In a drone's outrunner motor, 42 magnets are glued inside a ring that closes their magnetic circuit and turns with them at up to 3,000 rpm. Taking z = 0 at the magnets' lower edge, they are 27 mm tall, 8.8 mm wide and 140.9 mm across their outsides, weigh 160 g together, and each passes about 0.85 T. A bell carries the ring from above: its spigot, 140.92 mm across, reaches from z = 27.5 up to a shoulder at z = 31, and peak torque there is 26 N m. A fixed rim below ends at z = −3 and must not be touched; outside there is free air to 160 mm diameter. Rain and spray get in.

Flux sets the wall. Half of each magnet's flux turns sideways into the ring, so 4.4 mm × 0.85 T over a 2.5 mm wall gives 1.5 T, which mild steel carries well. At 2 mm it would be 1.9 T, close to saturation. Strength hardly counts: at 3,000 rpm the ring's own hoop stress is 4 MPa, and the magnets add about 2.

The ring is therefore plain S235, turned to 146 mm outside and 141 mm inside. One straight bore takes both magnets and spigot, with a thin bond line at each. Over the spigot's 3.5 mm the glue sees only about 0.24 MPa at peak torque.

It is 33 mm long, from the bell's shoulder to 2 mm below the magnets, which leaves 1 mm to the fixed rim. Paint keeps rust off, with the fits masked.

CAD program (CadQuery, mm):

```python
"""Rotor ring. The magnets' lower edge, the brief's z = 0, is at z = 79 here."""

import cadquery as cq

BELL_D = 146
BELL_LOW = 77
BELL_TOP = 110
RING_WALL = 2.5

RING_BORE = BELL_D - 2 * RING_WALL

result = (
    cq.Workplane("XY", origin=(0, 0, BELL_LOW))
    .circle(BELL_D / 2)
    .circle(RING_BORE / 2)
    .extrude(BELL_TOP - BELL_LOW)
)
```
